Design the insulating tube of a 12 kV vacuum interrupter. Heights are from the tube's lower end.

- A metal cap is brazed to each end, and the caps' edges are 150 mm apart. Each edge is a ring 96 mm outside and 1.5 mm thick.
- Inside hangs a vapour shield of stainless steel 304, 78 mm in diameter. It must touch neither cap. Its rim reaches out to 87.4 mm, with a 2 mm bend under it; the rim's underside is at 117 mm.
- The interrupter is cast into a pole of 150 mm diameter, with 23 mm of resin and 2 mm of silicone round the tube.
- 42 kV for a minute and 75 kV impulse between the ends.
- High vacuum inside for life, air pressure outside; it is brazed in a vacuum furnace.
- 3,600 a year.

Alumina insulates, gives off no gas and survives the brazing furnace, so the tube is a single piece of it. The pole leaves 150 - 2 x 25 = 100 mm for the outside. With a 6 mm wall the bore is 88; above the shield's ledge it is 89.4, and the wall 5.3.

Air pressure hardly loads it: 0.1 x 50/5.3 = 0.9 MPa where the wall is thinnest. The wall is there for the brazed joints. After a 1 mm chamfer at the bore, the lower end face is 5 mm wide and the upper 4.3. The cap's edge stands on them with 1.5 and 0.8 mm to spare inside, and 2 outside. Over 150 mm, 75 kV is 0.5 kV/mm on average. The shield touches neither cap and floats at about half the voltage, so the 33 mm of bore between ledge and upper cap bear some 38 kV, or 1.1 kV/mm, which clean alumina holds in vacuum.

The shield hangs on a ledge inside the bore, so no metal ring has to pass through the wall. The ledge narrows the bore to 82 mm, which clears the bend under the shield's rim. Its underside slopes back at 45°, without a sharp notch.

The bore is wider above the ledge because 88 mm is too tight for the shield's rim. Cold, the rim would have 0.6 mm of play, but at a brazing heat of 800 °C the steel has grown about 0.7 mm more than the alumina, and firing holds the bore only to about 1%, or 0.9 mm. At 89.4 mm the cold play is 2 mm, and 2 - 0.7 - 0.9 = 0.4 mm is left in the tightest bore at that heat.

The blank is pressed isostatically, turned while soft and fired. Then the ends are ground, and ends and ledge are metallised for brazing.

The part in CadQuery (millimetres):

```python
"""The interrupter's insulating tube. Its lower end is at z = 17, so heights here are 17 more than in the brief."""

import cadquery as cq

BOTTLE_H = 184
CERAMIC_R = 50
CERAMIC_WALL = 6
END_CAP_H = 17
LEDGE_Z = 134
VAPOUR_R = 39
UPPER_BORE_R = 44.7  # above the ledge, where the shield's rim outgrows the alumina at brazing heat

bore, ledge, top = CERAMIC_R - CERAMIC_WALL, VAPOUR_R + 2, BOTTLE_H - END_CAP_H

profile = (
    cq.Sketch()
    .polygon([
        (bore, END_CAP_H + 1),
        (bore + 1, END_CAP_H),
        (CERAMIC_R, END_CAP_H),
        (CERAMIC_R, top),
        (UPPER_BORE_R + 1, top),
        (UPPER_BORE_R, top - 1),
        (UPPER_BORE_R, LEDGE_Z),
        (ledge, LEDGE_Z),
        (ledge, LEDGE_Z - 5),
        (bore, LEDGE_Z - 8),
        (bore, END_CAP_H + 1),
    ])
    .vertices(cq.selectors.NearestToPointSelector((ledge, LEDGE_Z, 0)))
    .fillet(0.5)
    .reset()
    .vertices(cq.selectors.NearestToPointSelector((ledge, LEDGE_Z - 5, 0)))
    .fillet(2)
    .reset()
    .vertices(cq.selectors.NearestToPointSelector((bore, LEDGE_Z - 8, 0)))
    .fillet(2)
    .reset()
)

result = cq.Workplane("XZ").placeSketch(profile).revolve(360, (0, 0, 0), (0, 1, 0))
```
